One motor works a pair of 1 mm steel ropes: one winds on while the other winds off. The motor's half of the drum carries one rope. This part carries the other, and sets the tension of the pair by turning on the motor's half and then locking to it.

It slides on a 10 mm spigot, 18.5 mm long, against a shoulder; measure from there. The rope's middle must lie on 25 mm diameter. At mid-travel the rope arrives 24.1 mm out; it lies at 1.3 mm pitch and wanders 4.1 mm either way. Its end is plain and must be held here.

A fixed rod runs along the drum, 13.3 mm from the axis, and the built drum must pass a 28 mm hole. The fitter has a 3 mm bar from one side and a hexagon key from the other. Peak pull is 222 N. 20 a year.

The part is a rope band and a locking collar in one piece of 7075, with bore and band turned in one chucking so that they run true.

The band is 25 mm across and lies from 15 to 29 mm; a groove, not drawn, is cut into it like a thread, and the rope sinks in to its middle. Fully wound, the rope fills 13.2 of its 14 mm; fully unwound, 3.8 turns remain. At a friction of 0.15 these leave about 6 N for the rope's tail, so an M3 screw beside a 1.2 × 0.7 mm groove on a flat is enough to hold it. The band is hollow, with a 2.25 mm wall, to keep a fast part light.

The 21 mm collar has a 10.02 mm bore. Its first 7 mm are slit and half cut free, so an M3 screw across the slit can close them on the spigot. The rope asks 222 N × 12.5 mm = 2.8 N m; the grip is estimated at 8 N m, still to be tested. Five 3.1 mm holes, 60° apart, take the bar.

CAD program (build123d, mm):

```python
"""Tension drum. The spigot's shoulder lies at z = 5, and z points from it toward the band: take 5 mm off a height here to measure from the shoulder."""

from functools import cache
from build123d import *

YAW_ROPE_D = 1.2
LEAD_IN = 0.3
CLEAR = {2: 2.2, 2.5: 2.7, 3: 3.4, 4: 4.5}  # ISO 273 clearance holes
SHAFT_BEARING = (8, 16, 4)  # 618/8, open: bears 590 N, gets 520
PULLEY_BEARING = (5, 13, 4)  # 695: bears 430 N, gets 290
DRUM_BEARING = (8, 16, 5)  # 688
SNUG = 0.006
DRUM_PITCH = 1.3
YAW_CREST = 0.2
MOTOR_SHAFT_D = 8
MOTOR_SHAFT_L = 20
DRUM_D, DRUM_HUB_D, DRUM_WAIST_D, DRUM_SPIGOT_D, DRUM_CORE = 25, 16, 12, 10, (5, 48)
TENSION_BORE, TENSION_CUP_D, TENSION_WEB = DRUM_SPIGOT_D + 0.02, 20.5, 2.5
CLAMP_L, CLAMP_SLIT, CLAMP_SCREW_Y, CLAMP_SEAT_X, CLAMP_SINK_D = 7, 1, 7.5, 3.5, 6  # a tension drum's split collar: estimated to hold 8 N m, gets 2.8
TOMMY_D, TOMMY_DEPTH, TOMMY_AT = 3.1, 4, (-120, -60, 0, 60, 120)  # for the 3 mm bar that turns it
DRUM_EDGE, BEND_BAND, YAW_BAND, BEND_TURNS, YAW_TURNS = 34, 14, 25, 7, 11  # the grooved bands' lengths, and a rope's turns on them with the wrist straight
TAIL_COLLAR_D, TAIL_FLATS, TAIL_L, TAIL_GROOVE = 21, 19, 7, (1.2, 0.7)  # a rope's plain tail is squeezed into a groove by a screw's head
FRAME_D = 90
FRAME_T = 2
ON_FLOOR = (Align.CENTER, Align.CENTER, Align.MIN)
HANGING = (Align.CENTER, Align.CENTER, Align.MAX)
X, Y, Z = Vector(1, 0, 0), Vector(0, 1, 0), Vector(0, 0, 1)


def outline(points, radius=0):
    """A flat face through the points, with its corners rounded."""
    turning = sum(a[0] * b[1] - a[1] * b[0] for a, b in zip(points, [*points[1:], points[0]]))
    with BuildSketch(mode=Mode.PRIVATE) as sketch:
        Polygon(*(points if turning > 0 else points[::-1]), align=None)
        if radius:
            fillet(sketch.vertices(), radius)
    return sketch.sketch


def half_section(points):
    """The (radius, z) outline of a round piece."""
    return Plane.XZ * outline(points)


def facing(origin, way, x_dir=None):
    """A place whose z points that way."""
    return Plane(origin, x_dir=x_dir or (Y * way.X if way.X else X), z_dir=way).location


def drum_grooves(drive, side):
    """Anchor and take-off of a rope along its motor drum's z, which points to the front; side -1 is the motor's."""
    if drive == "yaw":  # the two ropes share one groove, half a turn apart
        return -DRUM_EDGE * (side < 0), (YAW_TURNS + (side > 0) / 2) * DRUM_PITCH - DRUM_EDGE
    anchor = side * (DRUM_EDGE - BEND_BAND)
    return anchor, anchor + side * BEND_TURNS * DRUM_PITCH


INPUT_JOURNAL_R, PULLEY_JOURNAL_R, DRUM_JOURNAL_R = ((size[0] + SNUG) / 2 for size in (SHAFT_BEARING, PULLEY_BEARING, DRUM_BEARING))


def turned(profile):
    with BuildPart() as piece:
        revolve(half_section(profile))
    return piece.part


def drilled(d, depth):
    """What a twist drill takes away, down from the origin."""
    return turned([(0, -depth - 0.3 * d), (d / 2, -depth), (d / 2, 0), (0, 0)])


FRAME_GAP = FRAME_D - 2 * FRAME_T
DRUM_R, DRUM_BACK, DRUM_SHOULDER_Z = DRUM_D / 2, 1 - FRAME_GAP / 2, FRAME_GAP / 2 - 1
DRUM_END, DRUM_SET_Z, DRUM_SOCKET_R, DRUM_SPIGOT_R = DRUM_SHOULDER_Z + DRUM_BEARING[2], (DRUM_BACK - DRUM_EDGE) / 2, MOTOR_SHAFT_D / 2 + 0.01, DRUM_SPIGOT_D / 2
TENSION_COLLAR_L = TAIL_L + CLAMP_SLIT + CLAMP_L


def band_r(yaw, side):
    """Of the band on which a drum's half carries its rope. The yaw tension drum holds only dead turns, and has no groove."""
    return DRUM_R - yaw * (YAW_ROPE_D / 2 if side > 0 else YAW_CREST)


def tension_span(yaw):
    """Where a tension drum begins, where its collar meets its band, and where it ends."""
    anchor = drum_grooves("yaw" if yaw else "roll", 1)[0]
    return (YAW_BAND - DRUM_EDGE, anchor, anchor + TENSION_COLLAR_L) if yaw else (anchor - TENSION_COLLAR_L, anchor, DRUM_EDGE)


def motor_drum_profile(yaw):
    (seat, anchor, last), band = tension_span(yaw), band_r(yaw, -1)
    hub, inner, spigot_end = (TAIL_COLLAR_D if yaw else DRUM_HUB_D) / 2, BEND_BAND - DRUM_EDGE, (last if yaw else anchor + TENSION_WEB) + 1
    middle = [(band, seat)] if yaw else [(band, inner), (TAIL_COLLAR_D / 2, inner), (TAIL_COLLAR_D / 2, inner + TAIL_L), (DRUM_WAIST_D / 2, inner + TAIL_L), (DRUM_WAIST_D / 2, seat)]
    return [(0, seat - 3), (DRUM_SOCKET_R - 0.4, seat - 3), (DRUM_SOCKET_R - 0.4, MOTOR_SHAFT_L + 0.5 - FRAME_D / 2), (DRUM_SOCKET_R, MOTOR_SHAFT_L + 0.5 - FRAME_D / 2), (DRUM_SOCKET_R, DRUM_BACK + LEAD_IN),
            (DRUM_SOCKET_R + LEAD_IN, DRUM_BACK), (hub, DRUM_BACK), (hub, -DRUM_EDGE), (band, -DRUM_EDGE), *middle, (DRUM_SPIGOT_R, seat), (DRUM_SPIGOT_R, spigot_end - 0.5), (DRUM_SPIGOT_R - 0.5, spigot_end),
            (DRUM_JOURNAL_R, spigot_end), (DRUM_JOURNAL_R, DRUM_END - LEAD_IN), (DRUM_JOURNAL_R - LEAD_IN, DRUM_END), (0, DRUM_END)]


def tension_drum_profile(yaw):
    """Hollow under its band."""
    way, band = 1 if yaw else -1, band_r(yaw, 1)
    (mouth, anchor, end), bore, cup = tension_span(yaw)[::way], TENSION_BORE / 2, TENSION_CUP_D / 2
    web = anchor - way * TENSION_WEB
    return [(cup, mouth), (band, mouth), (band, anchor), (TAIL_COLLAR_D / 2, anchor), (TAIL_COLLAR_D / 2, end), (bore + LEAD_IN, end), (bore, end - way * LEAD_IN), (bore, web + way * LEAD_IN),
            (bore + LEAD_IN, web), (cup, web)]


def split_collar(yaw):
    """The middle of a tension drum's split collar; z points to its free end."""
    way = 1 if yaw else -1
    return facing((0, 0, tension_span(yaw)[1] + way * (TENSION_COLLAR_L - CLAMP_L / 2)), Z * way)


def tommy_holes(yaw):
    return [split_collar(yaw) * Rot(0, 0, angle) * facing((TAIL_COLLAR_D / 2, 0, -CLAMP_SLIT - (CLAMP_L + TAIL_L) / 2), X) for angle in TOMMY_AT]


def tail_clamp(yaw, side):
    """On the flat beside a rope's grooves; x runs along the collar, away from them."""
    return Plane((-TAIL_FLATS / 2, 0, drum_grooves("yaw" if yaw else "roll", side)[0]), x_dir=Z * (side if yaw else -side), z_dir=-X).location


TAIL_SCREW_X, TAIL_GROOVE_X, CLAMP_SEAT = TAIL_L / 2 + 0.3, TAIL_L / 2 - 2.2, facing((CLAMP_SEAT_X, CLAMP_SCREW_Y, 0), X)


def rope_drum(yaw, side):
    """side -1: the half on the motor's shaft. side 1: the half that tensions the pair of ropes.
    While the motor holds its half, a bar turns the other through one side of the tube, and a key tightens its split collar through the opposite side."""
    collar = TENSION_COLLAR_L if side > 0 else TAIL_L + 1
    with BuildPart() as drum:
        revolve(half_section(tension_drum_profile(yaw) if side > 0 else motor_drum_profile(yaw)))
        with Locations(tail_clamp(yaw, side)):
            Box(collar, DRUM_D, DRUM_D, align=(Align.MIN, Align.CENTER, Align.MIN), mode=Mode.SUBTRACT)
            with Locations((TAIL_SCREW_X, 0)):
                Hole(1.5, TAIL_FLATS / 2)  # M3
            with Locations((TAIL_GROOVE_X, 0)):
                Box(TAIL_GROOVE[0], DRUM_D, 2 * TAIL_GROOVE[1], mode=Mode.SUBTRACT)
        if side < 0:
            with PolarLocations(0, 2, 0, 180), Locations(Plane.YZ.offset(DRUM_R)), Locations((0, DRUM_SET_Z)):
                Hole(2, DRUM_R)  # M4
            with Locations((0, 0, DRUM_END)):
                Hole(DRUM_CORE[0] / 2, DRUM_CORE[1])
        else:
            with Locations(split_collar(yaw)):
                Box(CLAMP_SLIT, DRUM_R, CLAMP_L, align=(Align.CENTER, Align.MIN, Align.CENTER), mode=Mode.SUBTRACT)
                with Locations((0, DRUM_R / 2, -CLAMP_L / 2)):
                    Box(DRUM_D, DRUM_R, CLAMP_SLIT, align=HANGING, mode=Mode.SUBTRACT)
                with Locations(CLAMP_SEAT):
                    Cylinder(CLAMP_SINK_D / 2, DRUM_R, align=ON_FLOOR, mode=Mode.SUBTRACT)
                    Hole(CLEAR[3] / 2, CLAMP_SEAT_X)
                    Hole(1.5, DRUM_D)  # M3
            with Locations(*tommy_holes(yaw)):
                add(drilled(TOMMY_D, TOMMY_DEPTH), mode=Mode.SUBTRACT)
    return drum.part


@cache
def make_tension_drum():
    return rope_drum(False, 1)


result = make_tension_drum()
```
